The wrist gears of a robot arm run in an oil-filled room that is open at one side for assembly. This part closes it.

- The joint face is milled, about 108 × 98 mm with cut corners, and tilted 8 degrees to the gears' axis. All sizes count from the point where that axis meets it.
- The opening is 73 mm across.
- Eight M4 threads lie on a circle of 87 mm, evenly spaced.
- A gear wheel 62 mm across turns inside. At one side it rises 4.6 mm above the joint face.
- The oil must not leak at any position of the arm, and coolant must stay out.
- It is the outermost part of the wrist and can be knocked against a machine.
- The housing is cast aluminium, painted. 600 a year.

The gear stands out of its room, so a flat plate won't do. The cover is 10 mm thick, with a round recess 68 mm across and 6 mm deep. That leaves 1.4 mm over the gear's highest edge and a roof of 4 mm against knocks.

I cast it in A356, like the housing, with the joint face down. The outline follows the housing's cut corners. Its edge stands upright for 4 mm and then slopes in to a smaller top, so that a knock glances off and the pattern draws easily.

The joint is faced, then grooved for an O-ring of 2 mm cord. The groove is 1.55 mm deep and starts at 74 mm, just outside the opening and inside the screws, so no oil reaches the threads. Eight M4 sit in counterbores 7 mm deep from the flat top, with 3 mm of metal under each head. On the side where the gear lies low, the long slope cuts three of them shallower: a normal head, 4 mm high, would stand up to 0.9 mm out of the middle one, where a knock could catch it. So the screws have low heads, 2.8 mm high (DIN 7984), which end just below the slope. All eight are alike, so that no tall head gets into the wrong hole.

The part in CadQuery (millimetres):

```python
"""J5 cover."""

import cadquery as cq

UP = cq.Vector(0, 0, 1)
STOCK = 3  # on cast faces that are machined
CLEARANCE = {3: 3.4, 4: 4.5, 5: 5.5, 6: 6.6, 8: 9, 10: 11, 12: 13.5, 16: 18}
COUNTERBORE = {3: 5.9, 4: 7.5, 5: 9.5, 6: 11, 8: 14, 10: 18, 16: 33}
GROOVE_WIDTH = 2.7
GROOVE_DEPTH = 1.55


def mirrored(half):
    """A closed outline from its half above the first axis, given from right to left."""
    return [*half, *[(x, -y) for x, y in half[::-1]]]


def inset(points, by):
    """The outline moved inward."""
    flat = [cq.Vector(*p) for p in points]
    normals = [UP.cross(b - a).normalized() for a, b in zip(flat, [*flat[1:], flat[0]])]
    moved = []
    for k, p in enumerate(flat):
        m, n = normals[k - 1], normals[k]
        q = p + (m + n) * (by / (1 + m.dot(n)))
        moved.append((q.x, q.y))
    return moved


def section(points, z, r):
    """The outline at height z, with its four corners on the right rounded."""
    wire = cq.Wire.makePolygon([cq.Vector(x, y, z) for x, y in points], close=True)
    return wire.fillet2D(r, [v for v in wire.Vertices() if v.X > 30])


J5_COVER_BASE = mirrored([(53, 14), (42, 36), (21, 49), (-23, 49), (-54, 26), (-54.5, 18)])
J5_COVER_TOP = mirrored([(51, 13.5), (40.5, 34.5), (20, 47), (-5, 45), (-30, 26), (-32, 18)])
J5_COVER_EDGE, J5_COVER_HEIGHT = 4, 10

casting = cq.Solid.makeLoft(
    [
        section(J5_COVER_BASE, -STOCK, 30),
        section(inset(J5_COVER_BASE, 0.2), J5_COVER_EDGE, 30),
        section(J5_COVER_TOP, J5_COVER_HEIGHT, 29),
    ],
    True,
)

joint = cq.Workplane("XY").rect(116, 104).extrude(-(STOCK + 2))
recess = cq.Workplane("XY").circle(68 / 2).extrude(6)
groove = cq.Workplane("XY").circle(74 / 2 + GROOVE_WIDTH).circle(74 / 2).extrude(GROOVE_DEPTH)

cover = cq.Workplane(obj=casting).cut(joint).cut(recess).cut(groove)

# for low heads, DIN 7984: a normal one would stand out of the long slope
result = (
    cover.copyWorkplane(cq.Workplane("XY", origin=(0, 0, J5_COVER_HEIGHT)))
    .polarArray(43.5, 0, 360, 8)
    .cboreHole(CLEARANCE[4], COUNTERBORE[4], 7)
)
```
